Each press leaves the works with a blank plate on its side, on which the dealer puts his name and telephone number.
- It sits on a flat, painted steel face.
- Four 3 mm grooved pins with round heads, 5.6 mm across, hold it. Their holes are already in the steel, at the corners of a rectangle 132 mm wide and 66 mm high.
- Measured from the middle of that rectangle, another plate ends 77.5 mm to the left, and a second one begins 47 mm above.
- It is wiped with oily rags for years and must not rust or cut.
- It has to take print or an engraved text.
- 60 a year.

Nothing loads this plate, so it can be as thin as handling allows: 0.76 mm aluminium, 5052-H32. It does not rust, stands wiping and takes print or engraving.

The outline is 144 x 78 mm. That puts each pin hole 6 mm in from both edges, so the 5.6 mm heads lie fully on the plate, and leaves 5.5 mm to the plate on the left and 8 mm to the one above. The corners have a 2 mm radius so that they do not catch a rag or a hand.

The holes are 3.2 mm for 3 mm pins, which allows for small errors in the drilled steel. Outline and holes are laser-cut together; at 60 a year a punching tool would not pay. The laser leaves sharp edges with a burr, which would cut a wiping hand in spite of the round corners. So the whole outline is deburred by hand on both faces before the plate is fitted, and its edges are broken by 0.2 mm. That leaves 0.36 mm of the thickness straight between them.

CAD program (CadQuery, mm):

```python
"""Dealer plate."""

import cadquery as cq

SIGN_T = 0.76
DEALER_PLATE = (281, 1548, 144, 78)


def sign(w, h):
    return (
        cq.Workplane("XY")
        .rect(w, h)
        .extrude(SIGN_T)
        .edges("|Z")
        .fillet(2)
        .faces(">Z or <Z")
        .edges()
        .chamfer(0.2)  # outline deburred on both faces
        .faces(">Z")
        .workplane(origin=(0, 0, SIGN_T))
        .rarray(w - 12, h - 12, 2, 2)
        .hole(3.2)
    )


result = sign(*DEALER_PLATE[2:])
```
